- Front door of a control cabinet with live parts inside; it opens by about 100° and locks.
- Datum: the cabinet's front plane; x from the middle, z from the floor.
- Opening: posts at x = ±320, top plate's underside at z = 738. The floor plate's upper face is at z = 102, its edge 23 behind the front plane.
- Two hinges turn about x = 310.5, 7 behind the front plane, at z = 219 and 626. Each takes four M4 screws at x = 286 and 302, 16 above and below its middle.
- A magnetic catch on the left post at z = 422 reaches 14 out from the post and pulls on the door's back.
- Quarter-turn lock, 22 mm body, at (−290, 465).
- Grip cup with a 75 × 28 mouth at (−232, 590).
- The door's earth lead ends on a flanged M6 × 10 weld stud on its back, at (250, 190).
- The door should lie flush with the posts.
- 200 a year.

The magnetic catch asks for steel, and a sheet this large needs stiff edges. I take 1.5 mm DC01, laser-cut and folded at top and bottom into 20 mm lips. The sides stay flat: a lip there would strike the catch and the hinges.

The door is 631 wide, which leaves 4.5 mm to each post. The hinge decides whether that is enough. The outer corner lies 5 and 7 mm from the pivot, so it swings on 8.6 mm, and the post is 9.5 mm away.

It runs from z = 100 to 736. That leaves 2 mm under the top plate and covers the floor plate's edge by 2 mm, with 3 mm between that edge and the lower lip. Holes for hinges, lock and grip are cut in the flat, all well away from the bends. The program draws the sheet alone; the earth stud must be welded to its back before coating. The door is powder coated, with the stud's thread and flange masked: painted joints at the hinges are no sure earth for a door in front of live parts.

The part in OpenSCAD (millimetres):

```openscad
// Door. Origin in the outer face, on the floor; z points outward.

$fn = 96;
eps = 0.01;

TABLE = 750;  // top of the cabinet
CLEAR = 4.5;  // clearance hole for M4

SKIN = 1.5;
DECK = 12;
UNDER_TOP = TABLE - DECK;
DOOR_HALF = 315.5;
DOOR_LOW = 100;
DOOR_HIGH = UNDER_TOP - 2;
DOOR_LIP = 20;
HINGE_ZS = [219, 626];
LEAF_SCREWS = grid(16, 32, 294);
LOCK = [-290, 465];
LOCK_D = 22;
FINGER_SLOT = [-232, 590];
FINGER_SIZE = [75, 28];
DOOR_RADIUS = 2;
DOOR_HOLES = [for (z = HINGE_ZS) for (p = LEAF_SCREWS) p + [0, z]];

function grid(du, dv, u = 0, v = 0) =
    [for (a = [-1, 1]) for (b = [-1, 1]) [u + a * du / 2, v + b * dv / 2]];

// A rectangle with its two upper corners rounded
module arch(low, high, bottom, top, r) {
    hull() {
        translate([low, bottom]) square([high - low, top - r - bottom]);
        for (u = [low + r, high - r])
            translate([u, top - r]) circle(r);
    }
}

module section() {
    difference() {
        arch(DOOR_LOW, DOOR_HIGH, -DOOR_LIP, 0, DOOR_RADIUS + SKIN);
        arch(DOOR_LOW + SKIN, DOOR_HIGH - SKIN, -DOOR_LIP - eps, -SKIN, DOOR_RADIUS);
    }
}

module plain_holes(points, d) {
    for (p = points)
        translate(p) circle(d = d);
}

module slot(size) {
    hull()
        for (side = [-1, 1])
            translate([side * (size[0] - size[1]) / 2, 0]) circle(d = size[1]);
}

module door() {
    difference() {
        rotate([90, 0, 90])
            linear_extrude(2 * DOOR_HALF, center = true) section();
        translate([0, 0, -SKIN - eps])
            linear_extrude(SKIN + 2 * eps) {
                plain_holes(DOOR_HOLES, CLEAR);
                plain_holes([LOCK], LOCK_D + 0.5);
                translate(FINGER_SLOT) slot(FINGER_SIZE);
            }
    }
}

door();
```
